A simulator's cockpit rolls on a shaft end at its front, which runs in a bearing on the pedestal. The drive is at the rear, so no torque passes here. Distances run forward from the inner face of the cockpit's front plate.

- From 0 to 6.35 mm it centres in the plate, and from there to 19.05 mm in a flange that is welded to it. Both have 50.3 mm holes.
- The bearing's inner ring, bore 50 mm, sits from 152.4 to 204 mm and is held by grub screws.
- An encoder ring, bore 50 mm, sits from 225 to 235 mm.
- For service, the cockpit with this shaft moves 7 mm forward through the loosened bearing.
- Load at the bearing's middle: 1.5 kN with shocks, in any radial direction.
- It swings 45° each way, indoors. Two a year.

The bearing's load acts 166 mm ahead of the flange, which gives 249 Nm at the root. A 50 mm shaft with a 42 mm bore sees 40 MPa there, so a tube is enough. I turn it from thick-walled S355, which welds well to the flange.

All seats are 49.98 mm, a sliding fit in the 50 mm rings. Between flange and bearing the shaft keeps a 56 mm collar. Its rear shoulder, at 19.05 mm, sets the flange's place.

The front shoulder ends at 142.4 mm, 10 mm short of the bearing ring. That leaves the 7 mm of service travel and lets the bearing find its own place along the shaft.

The shaft ends at 240 mm, 5 mm past the encoder ring. Small chamfers at ends and shoulders help the rings on.

The model, in OpenSCAD:

```openscad
// Front stub.

$fn = 96;

PLATE_6 = 6.35;
PLATE_13 = 12.7;
BLOCK_RING = 51.6;
BLOCK_SHORT = 19;
BLOCK_Y = 985;
SHAFT_D = 50;
SHAFT_FIT = 0.02;
COLLAR_D = 56;
FRONT_BORE = 42;
RING_Y = 1025;
RING_W = 10;
FRONT_END_Y = RING_Y + RING_W + 5;
FRONT_Y = 800;

// A hollow shaft along z from [diameter, end] steps, with lead-ins at each end and shoulder.
module stub_profile(bore, steps) {
    last = len(steps) - 1;
    first_r = steps[0][0] / 2;
    last_r = steps[last][0] / 2;
    end = steps[last][1];

    polygon([
        [bore / 2 + 1, 0],
        [first_r - 1, 0],
        [first_r, 1],
        for (i = [0 : last - 1])
            let (r = steps[i][0] / 2, z = steps[i][1], after = steps[i + 1][0] / 2)
                each after > r
                    ? [[r, z], [after - 0.5, z], [after, z + 0.5]]
                    : [[r, z - 0.5], [r - 0.5, z], [after, z]],
        [last_r, end - 1],
        [last_r - 1, end],
        [bore / 2 + 1, end],
        [bore / 2, end - 1],
        [bore / 2, 1]
    ]);
}

FLANGE_SEAT = PLATE_6 + PLATE_13;
FRONT_STEPS = [
    [SHAFT_D - SHAFT_FIT, FLANGE_SEAT],
    [COLLAR_D, BLOCK_Y - BLOCK_RING + BLOCK_SHORT - 10 - FRONT_Y],
    [SHAFT_D - SHAFT_FIT, FRONT_END_Y - FRONT_Y]
];

rotate_extrude()
    stub_profile(FRONT_BORE, FRONT_STEPS);
```
